We need the removable cover that holds a walking robot's battery against its chest. A technician should free it with two screws from above.

All sizes are in mm from the floor midway between the ankle joints; x is left, y back, z up. The battery, 82 g, spans x = −21.5 to 31.5 and z = 214 to 287; its edges along x are rounded to 4. Its front must be held at y = −37, where the foam pads behind it are squeezed by 1.2. A ledge and side stops already carry it.

At the top is a flat deck, upper face z = 293.7, with captive M2 nuts at x = ±22, y = −12.5. At the bottom is the pelvis plate, z = 202 to 203.5, with a slot from x = −5.25 to 5.25 and y = −10 to −8.5. No screw can be reached there.

The raised knees come close to the cover's lower front edge, so keep that corner cut back by at least 4 mm. The robot falls on its chest in lessons. We build 200 a year.

One strip of 1.2 mm aluminium 5052-H32, laser cut and bent, does the whole job. Its inner face lies at y = −37, so closing it gives the pads their 1.2 mm squeeze.

As no screw can be reached below, the strip ends in a 10 mm wide tongue with a hook that drops into the pelvis slot. The slot's front edge stops it from moving forward. The hook ends at z = 199.9, so the cover lifts 3.6 mm to come free. At the top, a tab lies on the deck under the two screws.

The front is a ladder, 27 mm wide, with six 19 × 5 mm slots. It widens to 54 mm at the top, to reach both screws and hold the pack's upper edge, and to 42 mm at the bottom, below the pack. The narrow middle keeps it light.

The lower front corner is bevelled, 6 mm back and 4.6 mm up, which leaves the knees their room.

The part in build123d (millimetres):

```python
"""Chest plate. The ladder that clamps the battery. Its tongue hooks into the pelvis, and two screws from above hold it to the deck."""

import math
from build123d import *

THIN, THICK = 1.2, 1.5  # this strip, the deck and the frame behind the battery; the pelvis plate. The inside bend radius is one thickness
M2_SUNK_CLEAR = 2.4
MID = 10.5  # y of the middle of the servo holders behind the battery
LUG_T = 2.5
HORN_FACE = 14
HOLDER_L = 57
HOLDER_W = 21
NEAR = MID - HOLDER_L / 2
POST_L = 9
PLATE_Z = LUG_T + POST_L
ANKLE_Z = 28
SHIN_L = 75
THIGH_L = 69
HIP_DROP = 29
HIP_Z = ANKLE_Z + SHIN_L + THIGH_L
YAW_Z = HIP_Z + HIP_DROP + HORN_FACE
SHOULDER_Z = 282
DECK_Z = SHOULDER_Z + HOLDER_W / 2  # underside
PELVIS_Z = YAW_Z - PLATE_Z - THICK  # underside
PACK_T = 13
PAD_T = 4
PAD_SQUEEZE = 1.2
BUFFER_T = 2
PACK_BACK = NEAR - THIN - BUFFER_T - PAD_T + PAD_SQUEEZE
CHEST_Y, CHEST_TOP, CHEST_BOTTOM = PACK_BACK - PACK_T - THIN, 287, PELVIS_Z + THICK + THIN
CHEST_BEVEL = (6, 4.6)  # lets the knees come up
YOKE_HALF, YOKE_Z, LADDER_HALF, LADDER_Z, BAR_HALF, BAR_Z, TONGUE_HALF = 27, 276.5, 13.5, 272, 21, 213.5, 5
RUNG_SLOT, RUNG_PITCH, RUNG_Z, RUNGS, RUNG_HOLE = (19, 5), 12, 275.5, 6, 1.3
CHEST_SCREWS, HOOK_Y, HOOK_L = [(-22, -12.5), (22, -12.5)], -10, 4.8


def across(y):
    """The upright plane at y, with x and z as its axes; its normal points toward -y."""
    return Plane.XZ.offset(-y)


def strip(corners, t):
    """Section of a folded strip. The corners lie on one face, and the other face is t to their left."""
    points = [Vector(p) for p in corners]
    ways = [(b - a).normalized() for a, b in zip(points, points[1:])]
    lefts = [Vector(-w.Y, w.X) for w in ways]
    others = [p + (a + b) * (t / (1 + a.dot(b))) for p, a, b in zip(points, lefts[:1] + lefts, lefts + lefts[-1:])]
    face = Face(Wire.make_polygon(points + others[::-1]))
    for point, other, a, b in zip(points[1:], others[1:], ways, ways[1:]):
        for corner, radius in zip((point, other), (2 * t, t) if a.cross(b).Z > 0 else (t, 2 * t)):
            face = face.fillet_2d(radius, [face.vertices().sort_by_distance(corner)[0]])
    return face


def outline(*nodes):
    """A face drawn counter-clockwise through corners (x, y) and round circles (x, y, r); r < 0 is a hollow."""
    centres, radii = [Vector(n[:2]) for n in nodes], [n[2] if len(n) > 2 else 0 for n in nodes]
    rim = lambda k, heading: centres[k] + Vector(math.sin(heading), -math.cos(heading)) * radii[k]
    spans = [centres[k] - centres[k - 1] for k in range(len(nodes))]
    headings = [math.atan2(d.Y, d.X) + math.asin((radii[k - 1] - radii[k]) / d.length) for k, d in enumerate(spans)]
    edges = []
    for k, (come, go) in enumerate(zip(headings, headings[1:] + headings[:1])):
        edges.append(Edge.make_line(rim(k - 1, come), rim(k, come)))
        if radii[k]:
            turn = (go - come) % math.copysign(math.tau, radii[k])
            edges.append(Edge.make_three_point_arc(rim(k, come), rim(k, come + turn / 2), rim(k, go)))
    return Face(Wire(edges))


def both_sides(*nodes):
    """The nodes of a right-hand half, going up, and then their mirror images, coming down."""
    return [*nodes, *((-n[0], *n[1:]) for n in reversed(nodes))]


top, brow = DECK_Z + 2 * THIN, NEAR - 0.5
section = [(CHEST_SCREWS[0][1] + 3, top), (brow, top), (CHEST_Y, CHEST_TOP), (CHEST_Y, CHEST_BOTTOM + CHEST_BEVEL[1]), (CHEST_Y + CHEST_BEVEL[0], CHEST_BOTTOM),
           (HOOK_Y, CHEST_BOTTOM), (HOOK_Y, CHEST_BOTTOM - HOOK_L)]
front = outline(*both_sides((BAR_HALF, CHEST_BOTTOM - HOOK_L - 1), (BAR_HALF - 1, BAR_Z - 1, 1), (LADDER_HALF, BAR_Z), (LADDER_HALF, LADDER_Z), (YOKE_HALF, YOKE_Z), (YOKE_HALF, top + 1)))
slope = Plane(Vector(0, brow + CHEST_Y, top + CHEST_TOP) / 2, (1, 0, 0), (0, CHEST_TOP - top, brow - CHEST_Y))
with BuildPart() as chest:
    extrude(Plane.YZ * strip(section, THIN), YOKE_HALF, both=True)
    extrude(Plane.XZ * front, -CHEST_Y + 1, both=True, mode=Mode.INTERSECT)
    with BuildSketch(Plane.XY.offset(CHEST_BOTTOM + THIN)), Locations(*((s * (TONGUE_HALF + BAR_HALF), 0) for s in (1, -1))):
        RectangleRounded(2 * BAR_HALF, 2 * (9 - NEAR), 6)
    extrude(amount=-THIN - HOOK_L, mode=Mode.SUBTRACT)
    with BuildSketch(across(CHEST_Y)):
        with Locations(*((0, RUNG_Z - k * RUNG_PITCH) for k in range(RUNGS))):
            RectangleRounded(*RUNG_SLOT, 0.8)
        with Locations(*((0, RUNG_Z - (k + 0.5) * RUNG_PITCH) for k in range(RUNGS - 1))), GridLocations(6, 0, 3, 1):
            Circle(RUNG_HOLE / 2)
        with Locations((0, RUNG_Z + RUNG_PITCH / 2)), GridLocations(14, 0, 3, 1):
            Circle(RUNG_HOLE / 2)
    extrude(amount=-THIN, mode=Mode.SUBTRACT)
    with BuildSketch(slope):
        RectangleRounded(39, 8, 2)
    extrude(amount=-THIN, mode=Mode.SUBTRACT)
    with Locations(Plane.XY.offset(top)), Locations(*CHEST_SCREWS):
        Hole(M2_SUNK_CLEAR / 2, THIN)

result = chest.part
```
